On top of a laboratory reaction flask, a stirrer guide with an ISO 383 45/40 cone (45.0 mm at the mouth, 1 in 10 on diameter, 40 mm deep) needs a tight seat that a size 45 joint clip can secure. The seat stands on the flask's borosilicate glass throat, 48 mm outside and 43 mm bore; above the throat's end there is 70 mm of height free, and up to 60 mm of diameter at the rim. A stand clamp with 25 mm jaws grips this neck and carries the full flask, about 12 N, while fittings go in with 35 N, gas at 50 mbar lifts them, and acids and -70 to 180 C reach the bore; 2,000 a year.

The throat is borosilicate 3.3, so I use the same glass and fuse the two. The lower end copies the throat, 48 mm outside with a 2.5 mm wall, because equal walls heat evenly at a seam.

Tube is rolled onto a tapered plug on the glass lathe. The seat has to be ground: 0.1 mm of diameter error shifts the cone by 1 mm. The bore runs from 45 mm at the mouth to 41 mm at the taper's foot, then opens to 43 mm so that the cone's tip and the grinding tool run free.

Only 10 mm of shank lies below the taper, too little to keep the flame off it, so the taper is ground after fusing and annealing. Outside, the neck widens from 45.5 to 48.5 mm over 30 mm, enough for the jaws. The bead above is 53 mm across and 10 mm high; it stops the neck slipping through the clamp and gives the clip 2.25 mm to catch.

The part in CadQuery (millimetres):

```python
"""Centre socket."""

import cadquery as cq

WALL = 2.5
THROAT_D = 48
TAPER = 1 / 10
CENTRE = dict(mouth=45, ground=40, length=50, tube=THROAT_D, wall=WALL, waist=45.5, neck=48.5, bead=53, bead_h=10, rim=2.5)
LEAD_IN = 0.8  # rounded edge of the mouth
RUN_OUT, RUN_OUT_BLEND = 3, 4  # the bore opens below the taper, so that a cone's tip runs free
BEAD_ROOT = 0.5  # blend under the bead, where a joint clip catches


def socket_outside(size):
    """Shank, waist and clip bead from the seam upward, as (r, z, rounding)."""
    foot, under = size["length"] - size["ground"], size["length"] - size["bead_h"]
    return [
        (size["tube"] / 2, 0, 0),
        (size["tube"] / 2, foot - RUN_OUT, RUN_OUT_BLEND),
        (size["waist"] / 2, foot, RUN_OUT_BLEND),
        (size["neck"] / 2, under, BEAD_ROOT),
        (size["bead"] / 2, under + size["bead_h"] / 4, 1.5 * size["rim"]),
        (size["bead"] / 2, size["length"], size["rim"]),
    ]


def socket_bore(size):
    """Shank, run-out and ground taper from the seam upward, as (r, z, rounding)."""
    foot, bore_r = size["length"] - size["ground"], size["tube"] / 2 - size["wall"]
    return [
        (bore_r, 0, 0),
        (bore_r, foot - RUN_OUT, RUN_OUT_BLEND),
        ((size["mouth"] - size["ground"] * TAPER) / 2, foot, 0),
        (size["mouth"] / 2, size["length"], LEAD_IN),
    ]


def section(corners):
    """The face within a list of rounded corners."""
    points = [(r, z) for r, z, _ in corners]
    sketch = cq.Sketch().polygon(points + points[:1])
    for r, z, blend in corners:
        if blend:
            sketch = sketch.reset().vertices(cq.selectors.NearestToPointSelector((r, z, 0))).fillet(blend)
    return sketch.reset()


size = CENTRE

result = (
    cq.Workplane("XZ")
    .placeSketch(section(socket_outside(size) + socket_bore(size)[::-1]))
    .revolve(360, (0, 0, 0), (0, 1, 0))
)
```
